- Door mirror of a toy car, one on each side; 200,000 a year in all.
- Datum: centre of the boss face on the car's side; x forward, y outward, z up; mm.
- The boss is 4.9 across, with a 3.2 hole along y that runs about 2.4 deep into the hollow body. The mirror is cemented there.
- Below z -1.75 the door's skin stands up to 0.3 proud of the boss face.
- The right-hand boss is the left one mirrored in the car's upright middle plane.
- Worst load: a child pulls with 7 N, 1.3 times the car's weight, up to 11 above the boss.
- Indoor and dry outdoor play.

One moulding can serve both sides if it looks the same from the front and from behind, since turning it half round swaps those faces. Head and stalk are therefore symmetrical about x = 0, and the mould parts in that plane without slides.

ABS suits a small piece that gets knocked, and it takes solvent cement. The peg is 3.1 mm thick and 2.6 mm long, so it fills the hole from end to end. At the worst pull the peg's root sees 7 x 11 = 77 N mm over a section modulus of 2.9 mm³, or 26 MPa, which ABS stands.

A flat at y = 0 sits on the boss and takes part of that tilt. Below z -1.75 the flat steps back by 0.5 mm, so that the proud door skin can't hold the mirror off its seat. The gate sits on the peg, where the hole hides it.

The part in CadQuery (millimetres):

```python
"""Mirror. Head and stalk, the same for both sides; its peg points to -y."""

import cadquery as cq

PLAY = 0.1
MIRROR_PEG_D = 3.2
SECTIONS = 12  # steps along each band of the loft


def oval(z, y, a, b):
    """A ring of half sizes a and b."""
    ring = [
        cq.Vector(a * i, y + b * j, z)
        for i, j in ((1, 0), (1, 1), (0, 1), (-1, 1), (-1, 0), (-1, -1), (0, -1), (1, -1), (1, 0))
    ]
    return cq.Wire.assembleEdges([cq.Edge.makeBezier(ring[k:k + 3]) for k in range(0, 8, 2)])


def blend(start, guide, end, t):
    """The row at t on the curve from start to end that bends toward guide."""
    return [(1 - t) ** 2 * p + 2 * t * (1 - t) * q + t ** 2 * r for p, q, r in zip(start, guide, end)]


def flowing(rows):
    """A smooth loft guided by rows of oval sizes."""
    middles = [[(p + q) / 2 for p, q in zip(a, b)] for a, b in zip(rows[1:-2], rows[2:-1])]
    joints = [rows[0], *middles, rows[-1]]
    bands = [
        cq.Solid.makeLoft([oval(*blend(start, guide, end, i / SECTIONS)) for i in range(SECTIONS + 1)])
        for start, guide, end in zip(joints, rows[1:-1], joints[1:])
    ]
    body = cq.Workplane(obj=bands[0])
    for band in bands[1:]:
        body = body.union(cq.Workplane(obj=band), clean=False)
    return body


rows = ((-2.6, 0.8, 0.7, 1), (-2.2, 0.9, 1.8, 2), (2.2, 1.1, 1.8, 2), (2.6, 2, 2, 2.9), (5, 2, 2.1, 3), (10.6, 1.6, 2.1, 3.2), (10.8, 1.4, 1, 2))  # z, middle y, half thickness, half width

# seat on the boss, relief over the door
seat = cq.Workplane(origin=(0, -2, -3)).box(6, 2, 5.7, centered=(True, False, False))
relief = cq.Workplane(origin=(0, -2, -3)).box(6, 2.5, 1.25, centered=(True, False, False))
peg = cq.Workplane("XZ", origin=(0, 0.8, 0)).circle((MIRROR_PEG_D - PLAY) / 2).extrude(3.4)

result = (
    flowing(rows)
    .cut(seat, clean=False)
    .cut(relief, clean=False)
    .union(peg, clean=False)
)
```
